- A ring fixed on a 12 mm steel rod that slides up and down beside a post. Each rod has two: one takes the push of a coil spring, 18 mm outside and 14 mm inside; the other ends the stroke by landing on a plate with a 12.6 mm hole.
- The plates that guide the rod are already on the post and painted when the rod is pushed up through them, so the rings go on between the plates at that moment.
- Spring force: up to 93 N. Landing force: 1,000 N, if someone stands on the pedal.
- Spokes sweep past 36 mm from the rod's axis, and fingers need 25 mm there.
- Outdoors.
- 3,000 a year.

The ring has to be fixed in place among painted parts, which rules out welding. A 4 mm spring pin through ring and rod does it with a hammer. Standing on the pedal puts 500 N on each of the pin's two shear faces, about 60 MPa in the hollow pin.

The finger gap allows a radius of 36 − 25 = 11 mm, so I make the ring 20 mm across. That covers the 18 mm spring and laps the plate's hole by 3.7 mm all round; 1,000 N on this face is about 5 MPa.

The bore of 12.2 mm slides over the rod by hand. At 12 mm long, with the pin hole in the middle, there are 4 mm of metal on each side of the hole. S235 bar is drilled, parted off and cross drilled. Both ends are alike, so it can't go on the wrong way round.

The model, in CadQuery:

```python
"""Collar."""

import cadquery as cq

PIN_D = 4
ROD_D = 12
COLLAR_D, COLLAR_BORE, COLLAR_L = 20, ROD_D + 0.2, 12


def ring(outside, bore, length):
    return cq.Workplane("XY").circle(outside / 2).circle(bore / 2).extrude(length)


def cross_drilled(body, d, height):
    pin = (
        cq.Workplane("YZ", origin=(0, 0, height))
        .circle(d / 2)
        .extrude(COLLAR_D, both=True)
    )
    return body.cut(pin)


result = cross_drilled(ring(COLLAR_D, COLLAR_BORE, COLLAR_L), PIN_D, COLLAR_L / 2)
```
